This weight balances the letter in a pendulum scale, so its mass and place set the reading.

1. Mass about 45 g, centred 15 mm to the left of a rivet on the lever, square to the lever's long arm.
2. It must be possible to trim the mass by 1.5% each way on the finished scale, from the rear.
3. It sits on a flat tab of the lever, 1.5 mm thick, with a rounded edge of 9.8 mm radius about that rivet.
4. Two 2 x 8 mm grooved pins, driven from the rear, pass the tab 6 mm from the rivet toward the weight, 2.25 mm to each side of the centre line.
5. In front of the tab, a neighbour reaches 2.5 mm from the rivet toward the weight.
6. Letters pass overhead: stay within 20 mm of the weight's own centre.

20,000 a year, in plain view on a desk.

A plain cylinder of C360 brass, 24 mm across and 12.5 mm thick, has the mass and is turned from bar in one diameter. Its edge stops 3 mm short of the rivet, so it clears the neighbour by about 0.5 mm.

A slit 1.7 mm wide takes the 1.5 mm tab. A round cutter makes it, with a floor of 10 mm radius about the rivet, which leaves 0.2 mm round the tab's edge. The slit's middle lies 4.5 mm from the rear face.

The two pin holes are 2 mm across and 9.5 mm deep from the rear. They cross the slit and end blind, so the front stays clean and the pins grip brass on both sides of the tab.

For trimming, a 6 mm hole is drilled in the middle of the rear face, nominally 3 mm deep. Each millimetre takes out 0.24 g, so 0 to 6 mm gives about 1.5% each way. The hole stays 2 mm clear of the slit.

The part in CadQuery (millimetres):

```python
"""Counterweight. The slit lies on z = 0 and opens toward +x."""

from math import radians, tan
import cadquery as cq

DRILL_POINT = 118
GAP = 0.2
LEVER_T = 1.5
WEIGHT_D, WEIGHT_T, WEIGHT_EDGE = 24, 12.5, 0.5
WEIGHT_OFF, WEIGHT_REAR = 15, 4.5  # its centre from the near rivet, square to the long arm; its rear face behind the lever's middle
SLIT_D = 20
SLIT_W = LEVER_T + GAP
PEG_D = 2
PEG_X, PEG_Y, PEG_DRILLED = 9, 2.25, 9.5  # from the weight's centre; their blind holes
TRIM_D, TRIM_DEEP = 6, 3  # mean depth of the rear hole that is drilled at test, until full load reads true


def drilled(d, depth):
    """A blind hole up from z = 0, with the drill's point."""
    return (
        cq.Workplane("XZ")
        .polyline([(0, 0), (d / 2, 0), (d / 2, depth), (0, depth + d / 2 / tan(radians(DRILL_POINT / 2)))])
        .close()
        .revolve(360, (0, 0), (0, 1))
    )


weight = (
    cq.Workplane("XY", origin=(0, 0, -WEIGHT_REAR))
    .circle(WEIGHT_D / 2)
    .extrude(WEIGHT_T)
    .edges("%CIRCLE")
    .chamfer(WEIGHT_EDGE)
)
slit = cq.Workplane("XY").center(WEIGHT_OFF, 0).circle(SLIT_D / 2).extrude(SLIT_W / 2, both=True)
weight = weight.cut(slit)

weight = weight.cut(drilled(TRIM_D, TRIM_DEEP).translate((0, 0, -WEIGHT_REAR)))
for y in (-PEG_Y, PEG_Y):
    weight = weight.cut(drilled(PEG_D, PEG_DRILLED).translate((PEG_X, y, -WEIGHT_REAR)))

result = weight
```
